Holding a mower's cutting motor, this carrier slides 15 mm up and down from mid height and keeps water from below out of the chassis. Heights are from the motor's mounting face at mid height: the motor, 57 mm wide and 60 mm tall, has a 22 mm pilot, four M4 holes on a 40 mm circle and an 8 mm shaft pointing down through an 8 x 22 x 7 seal; the fixed guide's bore tapers from 81.7 mm at 88 mm up to 80.6 mm at 28 mm, with three slots 5.2 to 6 mm wide. A height ring carries the carrier at three points between radii 45 and 47 mm, 62 mm up, ribs at 86.5 mm limit an upward throw, and a rubber flange and guard fix to a flat face 11 mm down by six 3.9 mm screws on a 67 mm circle; peak torque is 0.6 N·m, for 50,000 a year.

A closed cup suits this: the motor drops in from above, and the only holes in the floor are for the shaft and sealed screws. Its outside follows the guide's 0.5° taper, which is also the mould's draft, and keeps about 0.3 to 0.5 mm of clearance over the travel.

Three arms pass through the slots. They key the cup against turning and rest on the ring; 0.6 N·m at 42 mm radius is only 5 N on each. Their undersides are round, with a radius of 2.2 mm, so they climb from one height to the next without catching.

The floor has a raised seat, which holds the seal below the motor's pilot, with ribs that run out through the motor's screw bosses to the wall. The rim stands 71 mm up, so the ribs above catch it 0.5 mm past the top setting.

Glass-filled nylon keeps its stiffness beside a warm motor. It conducts heat badly, so the motor needs a temperature limit.

The part in CadQuery (millimetres):

```python
"""Motor cup, about the motor's shaft; the motor's mounting face, the brief's zero height, lies at z = 90."""

import math
import cadquery as cq

PILOT = 3.15
BOSS = 8.6
CUP_Z0, CUP_Z1, CUP_R, MOTOR_Z, MOTOR_PCD = 79, 161, 40.3, 90, 40
SHIELD_PCD = 67
SHIELD_SCREWS = 6
ARM_Z, ARM_R = 154.2, 2.2  # axis and radius of the arms' round undersides


def lean(height, draft):
    return abs(height) * math.tan(math.radians(draft))


def rib(a, b, thickness, z0, z1, draft=0.55):
    """A rib along x from a to b, with its root at z0."""
    inset = 2 * lean(z1 - z0, draft)
    return (
        cq.Workplane(origin=((a + b) / 2, 0, z0))
        .rect(b - a, thickness)
        .workplane(offset=z1 - z0)
        .rect(b - a - inset, thickness - inset)
        .loft(ruled=True)
        .val()
    )


def pin(d, z0, z1, draft):
    """A boss or hole of diameter d at z0, narrowing toward z1 by its draft."""
    plane = cq.Plane(origin=(0, 0, z0), xDir=(0.8, 0.6, 0), normal=(0, 0, z1 - z0))
    cone = cq.Solid.makeCone(d / 2, d / 2 - lean(z1 - z0, draft), abs(z1 - z0))
    return cone.moved(cq.Location(plane))


def pilot(d, mouth, floor):
    """A cored hole for a thread-forming screw."""
    return pin(d, mouth, floor, 0.5)


def polar(shape, radius, count, start=0):
    """Copies of a shape, turned about the shaft."""
    return (
        cq.Workplane()
        .polarArray(radius, start, 360, count)
        .eachpoint(lambda loc: shape.moved(loc))
    )


room = (
    cq.Workplane(obj=pin(2 * CUP_R - 6, CUP_Z1, CUP_Z0 + 3.5, 0.5))
    .cut(cq.Workplane(obj=pin(28.4, CUP_Z0 + 1, MOTOR_Z, 1)))
    .cut(polar(pin(BOSS + 0.4, CUP_Z0 + 1, MOTOR_Z, 1), MOTOR_PCD / 2, 4, 45))
    .cut(polar(rib(-7, 20, 2.2, CUP_Z0 + 1, MOTOR_Z - 1), MOTOR_PCD / 2, 4, 45))
    .cut(polar(pin(BOSS + 0.2, CUP_Z0 + 1, CUP_Z0 + 15, 1), SHIELD_PCD / 2, SHIELD_SCREWS))
)

profile = (
    cq.Sketch()
    .polygon([
        (-ARM_R - 0.12, CUP_Z1),
        (-ARM_R, ARM_Z - ARM_R),
        (ARM_R, ARM_Z - ARM_R),
        (ARM_R + 0.12, CUP_Z1),
        (-ARM_R - 0.12, CUP_Z1),
    ])
    .vertices("<Y")
    .fillet(ARM_R - 0.05)
)
arm = (
    cq.Workplane("YZ", origin=(CUP_R - 2, 0, 0))
    .placeSketch(profile)
    .extrude(52 - (CUP_R - 2))
    .intersect(cq.Workplane(obj=pin(99, CUP_Z1, ARM_Z - 5, 2)))
)

cup = cq.Workplane(obj=pin(2 * CUP_R, CUP_Z1, CUP_Z0, 0.5))
for angle in (0, 120, 240):
    cup = cup.union(arm.rotate((0, 0, 0), (0, 0, 1), angle))

# motor's pilot and lip seal 8 x 22 x 7
seal = cq.Workplane(origin=(0, 0, MOTOR_Z)).circle(22 / 2).extrude(-8.6)
shaft = cq.Workplane(origin=(0, 0, CUP_Z0)).circle(14 / 2).extrude(MOTOR_Z - CUP_Z0)

cup = (
    cup.cut(room)
    .cut(seal)
    .cut(shaft)
    .cut(polar(pin(4.45, CUP_Z0, MOTOR_Z, 0.55), MOTOR_PCD / 2, 4, 45))
    .cut(polar(pilot(PILOT, CUP_Z0, CUP_Z0 + 13), SHIELD_PCD / 2, SHIELD_SCREWS))
)

result = cup
```
